Push buttons on a hand-guided clamp must not be pressed by a knee, a sleeve or the machine frame. Each hand has a valve block with two buttons side by side, and each block needs a guard; that makes 40 a year.

Datum is the point midway between the buttons on the block's 50 mm wide face. The buttons are M14 cartridge valves, 12 mm to each side, with 17 mm hexagons. Their seats allow for 3 mm of material under the hexagon. The button tops stand 17 mm above the face. A thumb comes in along the block, from the hand grip below. Another valve begins 26 mm from the datum on that side. The guard may be pushed sideways with 500 N. No sharp corners near the hand.

A wall on each side of the pair keeps knocks off, while the ends stay open for the thumb. That is a U of sheet, laser-cut and folded from 3.04 mm S355, the thickness that the cartridge seats allow for.

Two 14.5 mm holes let the cartridges through, and their hexagons clamp the guard, so it needs no screws. The inside is 52 mm wide: the hexagons' corners reach 21.8 mm from the middle, short of the bend, which starts at 23 mm. The holes' edges are only 3.7 mm from the bends, and a hole nearer than two thicknesses, 6.1 mm, is drawn out of round in folding. So the laser cuts them at 8 mm, and they are drilled to 14.5 mm after folding.

The walls rise 34 mm from the block, twice the height of the buttons. At 46 mm long, the guard ends 3 mm before the neighbouring valve. A 500 N push at a wall's top bends its root with 15.5 N m, or 218 MPa, which S355 bears without a set. The free corners have an 18 mm radius, and the part is deburred and painted.

The part in CadQuery (millimetres):

```python
"""Button guard."""

import cadquery as cq

T_11GA = 3.04
BUTTON_Y = 12
GUARD_W, GUARD_L, GUARD_H, GUARD_R, GUARD_HOLE = 52, 46, 34, 18, 14.5


def channel(t, width, height, length):
    """A U of sheet t thick, width inside: its base lies on z = 0, its wings rise, and it runs along y about 0."""
    inside = (
        cq.Workplane("XY", origin=(0, 0, t))
        .box(width, 2 * length, height, centered=(True, True, False))
        .edges("|Y and <Z")
        .fillet(t)
    )
    return (
        cq.Workplane("XY")
        .box(width + 2 * t, length, height, centered=(True, True, False))
        .edges("|Y and <Z")
        .fillet(2 * t)
        .cut(inside)
    )


guard = (
    channel(T_11GA, GUARD_W, GUARD_H, GUARD_L)
    .edges("|X and >Z")
    .fillet(GUARD_R)
)
holes = (
    cq.Workplane("XY")
    .pushPoints([(-BUTTON_Y, 0), (BUTTON_Y, 0)])
    .circle(GUARD_HOLE / 2)
    .extrude(T_11GA)
)

result = guard.cut(holes)
```
